Below an air mount's cup hangs a piston stem of 19 mm diameter that must be free to swing 3 mm any way and then be stopped; this part encloses it and holds air at up to 6.9 bar. Measured down from the inside of the cup's 6 mm steel floor, the stem ends at 110 mm at its lowest. The part starts in that floor, goes through a 4 mm beam wall at 32 to 36 mm, and from there hangs in a 42 mm opening whose centre is 5 mm off the stem's axis. A knock on the table can press the stem's end sideways with 150 N. Both walls must stay airtight around it. Yearly quantity: 600.

The bore follows from the swing: 19 + 2 x 3 = 25 mm, so its wall is the stop. The opening leaves 21 - 5 = 16 mm of radius around the axis. An outside diameter of 28 mm uses 14 and keeps 2 mm free.

That gives a 1.5 mm wall. At 6.9 bar it sees 0.69 x 12.5 / 1.5 = 6 MPa. A 150 N push at the stem's end, 74 mm below the beam, bends it to about 14 MPa.

It is turned from S235 bar in one piece, 116 mm long. The closed end is 3 mm thick and lies 3 mm below the stem's lowest point, so the stem never lands on it and there is no end weld to leak. S235 welds to the cup and the beam, with TIG because the wall is thin. A 1 mm chamfer at the lower end leads it through the beam's hole.

The model, in build123d:

```python
"""Chamber tail."""

from build123d import *

LEAD_IN = 1
FLOAT = 6
SWAY = 3
CHAMBER_FLANGE = 9
CHAMBER_L = 20
CHAMBER_FLOOR = 6
DECK_T = 3
BED_H = 2
STEM_D = 19
STEM_L = 132
TAIL_D, TAIL_BORE, TAIL_FLOOR, TAIL_GAP = 28, STEM_D + 2 * SWAY, 3, 3
FLOOR_Z = CHAMBER_FLOOR - CHAMBER_L  # heights over the beam
RING_Z = CHAMBER_FLANGE + DECK_T
LIP_Z = RING_Z + BED_H
PISTON_Z = LIP_Z - FLOAT
TAIL_L = FLOOR_Z - (PISTON_Z - STEM_L) + TAIL_GAP + TAIL_FLOOR
UP = (Align.CENTER, Align.CENTER, Align.MIN)


def boss(d, z0, z1, mode=Mode.ADD):
    """A cylinder on the z axis of the current places, between two heights."""
    with Locations((0, 0, min(z0, z1))):
        Cylinder(d / 2, abs(z1 - z0), align=UP, mode=mode)


def bore(d, z0, z1):
    boss(d, z0, z1, Mode.SUBTRACT)


def rim(part, d, z):
    """The round edge of that diameter and height about the z axis."""
    return part.edges().filter_by(GeomType.CIRCLE).filter_by(lambda e: abs(2 * e.radius - d) + abs(e.arc_center - Vector(0, 0, z)) < 0.01)


with BuildPart() as tail:
    boss(TAIL_D, 0, -TAIL_L)
    bore(TAIL_BORE, 0, TAIL_FLOOR - TAIL_L)
    chamfer(rim(tail, TAIL_D, -TAIL_L), LEAD_IN)

result = tail.part
```
